Rear half of a clamp for a resin needle; one a year. Datum: pump axis in the mounting plate's front face; tip toward −x, y up, z forward.
- Needle: 2.4 mm, axis y 43.5, z 12. The front half meets this one at z 12.
- On the needle: a 6 mm ring, x −65 to −59, which sets the tip within 0.1 mm; a 5.5 mm silicone collar, x −100.5 to −87.5, to be squeezed; a 4 mm tube from x −59 to a guide block at x −32.5, to be gripped.
- M3 screws pass through to the plate: x −89, −71.7, −54.4, −37.1 at y 48.5 and 38.5 (lower first one x −87.5), and (−71.7, 28.5).
- 3 mm dowels stay in it: (−80.5, 49), (−45.5, 35.5).
- Lamp board: z 4.2 to 5.8, x −85 to −55, y 22.3 to 34.7, solder joints in front; 6.4 mm hole round the lowest screw; 2.2 mm screw at (−65.3, 31.2). Three 3 mm lamps face the tip at y 24.5, 28.5, 32.5, z 2.2. Two pins behind the board, soldered at (−60.5, 24) and (−58.1, 28), reach 10 mm toward +x at z 2.9; the lamps' leads plug onto them outside the clamp.

The parting face lies on the needle's axis, so the base is 12 mm thick and holds half of everything in open grooves. Acetal grips the needle without marking it. A laser cuts the blank, which is then milled from both faces.

The needle's groove is 1.17 mm deep, 0.03 mm less than the needle's radius, so the clamp presses on it. The collar's groove is 5 mm across and squeezes its 5.5 mm; the tube's is 4 mm and grips it where the needle stretches it. The ring's pocket is 6.1 mm long, which leaves the tip 0.1 mm.

Behind, a pocket 5.8 mm deep takes the lamp board, with 1.5 mm more over its solder joints. The pocket's +x end is open for the pins. A 6.2 mm boss in it locates the board and carries the lowest screw's load down to the plate. A window of 11.6 × 4.3 mm lets the lamps look out of the nose. The dowel holes are 2.95 mm, for a press fit.

The model, in FreeCAD:

```python
"""Holder base."""

import FreeCAD as App
import Part
from FreeCAD import Vector
import math

M3_CLEAR = 3.4
LEAD_IN = 0.3
SEAM = 0.3  # between neighbouring laser-cut pieces
TAPPING_PILOT = 1.7
NEEDLE_Y = 43.5
TUBE_D = 4
NEEDLE_Z = 12
NEEDLE_D = 2.4
NEEDLE_TIP_X = -197
NEEDLE_L, TUBE_GRIP = 150, 12  # the needle's length, and how far the tube reaches over its rear end
TUBE_END_X = NEEDLE_TIP_X + NEEDLE_L - TUBE_GRIP
FERRULE_L = 6
FERRULE_X = TUBE_END_X - FERRULE_L
COLLAR_X = -100.5
COLLAR_L = 13
BLOCK_W, BLOCK_TOP, BLOCK_FOOT = 65, 53, 30
NOSE_TOP_X, NOSE_FOOT_X, HOLDER_FOOT = -95, -90, 20.5
NOTCH_FOOT_X, NOTCH_TOP_X = -59, -53.5
HOLDER_REAR_X = -BLOCK_W / 2 - SEAM
COLUMN_X, COLUMN_PITCH, ROW_PITCH, NOSE_SETBACK = -89, 17.3, 10, 1.5
COLUMNS = [COLUMN_X + k * COLUMN_PITCH for k in range(4)]
ROWS = [NEEDLE_Y + ROW_PITCH / 2 - k * ROW_PITCH for k in range(3)]
HOLDER_SCREWS = [*((x, ROWS[0]) for x in COLUMNS), (COLUMN_X + NOSE_SETBACK, ROWS[1]), *((x, ROWS[1]) for x in COLUMNS[1:]), (COLUMNS[1], ROWS[2])]
NEEDLE_NIP = 0.03  # each half of the holder presses so far on the needle
GROOVES = [(5, 2.5, NOSE_TOP_X - 3, COLLAR_X + COLLAR_L + 1), (2.5, NEEDLE_D / 2 - NEEDLE_NIP, COLLAR_X + COLLAR_L, FERRULE_X), (TUBE_D, TUBE_D / 2, TUBE_END_X, HOLDER_REAR_X + 3)]
FERRULE_POCKET, FERRULE_POCKET_DEPTH, POCKET_R = (FERRULE_L + 0.1, 9), 3.2, 1.4
FERRULE_POCKET_AT = (FERRULE_X + FERRULE_L / 2, NEEDLE_Y)
DOWELS = [(-80.5, 49), (-45.5, 35.5)]  # pressed into the base
DOWEL_TIGHT = 2.95
LED_FLANGE_T = 1
LED_X = -86
LED_PITCH = 4
LED_BOSS_AT = HOLDER_SCREWS[8]
LED_BOSS_D = 6.2
LED_ROWS = [LED_BOSS_AT[1] + k * LED_PITCH for k in (-1, 0, 1)]
LED_BOARD_Z, LED_BOARD_SCREW = 4.2, (-65.3, 31.2)
LED_POCKET = [(LED_X - 0.5, 22), (-50, 22), (-50, 29.5), (-55.4, 29.5), (-58.6, 35), (LED_X - 0.5, 35)]
LED_LAND_X, LED_RELIEF = (-79, -62.5), 1.5  # the board rests between these; beyond them its solder joints are clear
LED_WINDOW_W, LED_WINDOW_H = 11.6, 4.3
BOARD_T = 1.6


def prism(points, height):
    corners = [Vector(x, y, 0) for x, y in points]
    return Part.Face(Part.makePolygon(corners + corners[:1])).extrude(Vector(0, 0, height))


def upright_edges(shape):
    return [e for e in shape.Edges if abs(e.tangentAt(e.FirstParameter).z) > 0.99]


def through_hole(x, y, radius):
    return Part.makeCylinder(radius, NEEDLE_Z + 2, Vector(x, y, -1))


def holder_outline(height):
    return prism([(NOSE_TOP_X, BLOCK_TOP), (NOSE_FOOT_X, HOLDER_FOOT), (NOTCH_FOOT_X, HOLDER_FOOT), (NOTCH_TOP_X, BLOCK_FOOT),
                  (HOLDER_REAR_X, BLOCK_FOOT), (HOLDER_REAR_X, BLOCK_TOP)], height)


def led_pocket(height):
    pocket = prism(LED_POCKET, height)
    return pocket.makeFillet(POCKET_R, upright_edges(pocket))


def led_reliefs(height):
    land = Part.makeBox(LED_LAND_X[1] - LED_LAND_X[0], BLOCK_TOP, height + 2,
                        Vector(LED_LAND_X[0], LED_BOSS_AT[1] - BLOCK_TOP / 2, -1))
    reliefs = []
    for solid in led_pocket(height).cut(land).Solids:
        edges = [e for e in upright_edges(solid) if round(e.CenterOfMass.x, 1) in LED_LAND_X]
        reliefs.append(solid.makeFillet(POCKET_R, edges))
    return reliefs


def ferrule_pocket():
    length, width = FERRULE_POCKET
    x, y = FERRULE_POCKET_AT
    pocket = Part.makeBox(length, width, 2 * FERRULE_POCKET_DEPTH,
                          Vector(x - length / 2, y - width / 2, NEEDLE_Z - FERRULE_POCKET_DEPTH))
    return pocket.makeFillet(POCKET_R, upright_edges(pocket))


def needle_grooves(side):
    """The room for collar, needle, ferrule and tube in the base (-1) or the cap (1)."""
    room = []
    for d, depth, start, end in GROOVES:
        z = NEEDLE_Z + side * (depth - d / 2)
        r = d / 2
        k = r * math.sqrt(0.5)
        # half of a round-ended slot, turned about the groove's axis
        a = Vector(start - r, NEEDLE_Y, z)
        b = Vector(start, NEEDLE_Y, z + r)
        c = Vector(end, NEEDLE_Y, z + r)
        e = Vector(end + r, NEEDLE_Y, z)
        profile = Part.Wire([
            Part.Arc(a, Vector(start - k, NEEDLE_Y, z + k), b).toShape(),
            Part.LineSegment(b, c).toShape(),
            Part.Arc(c, Vector(end + k, NEEDLE_Y, z + k), e).toShape(),
            Part.LineSegment(e, a).toShape(),
        ])
        room.append(Part.Face(profile).revolve(Vector(0, NEEDLE_Y, z), Vector(1, 0, 0), 360))
    room.append(ferrule_pocket())
    return room


floor = LED_BOARD_Z + BOARD_T
base = holder_outline(NEEDLE_Z)
for groove in needle_grooves(-1):
    base = base.cut(groove)

# The plate closes the LED board's pocket; the boss locates the board and carries the lowest screw's load.
boss = Part.makeCylinder(LED_BOSS_D / 2, floor, Vector(*LED_BOSS_AT, 0))
base = base.cut(led_pocket(floor).cut(boss))
for relief in led_reliefs(floor + LED_RELIEF):
    base = base.cut(relief)

window = Part.makeBox(LED_X + LED_FLANGE_T - NOSE_TOP_X, LED_WINDOW_W, LED_WINDOW_H,
                      Vector(NOSE_TOP_X, LED_ROWS[1] - LED_WINDOW_W / 2, 0))
base = base.cut(window)

for x, y in HOLDER_SCREWS:
    base = base.cut(through_hole(x, y, M3_CLEAR / 2))
base = base.cut(through_hole(*LED_BOARD_SCREW, TAPPING_PILOT / 2))
for x, y in DOWELS:
    base = base.cut(through_hole(x, y, DOWEL_TIGHT / 2))
    base = base.cut(Part.makeCone(DOWEL_TIGHT / 2, DOWEL_TIGHT / 2 + LEAD_IN, LEAD_IN, Vector(x, y, NEEDLE_Z - LEAD_IN)))

result = base.removeSplitter()
Part.show(result)
```
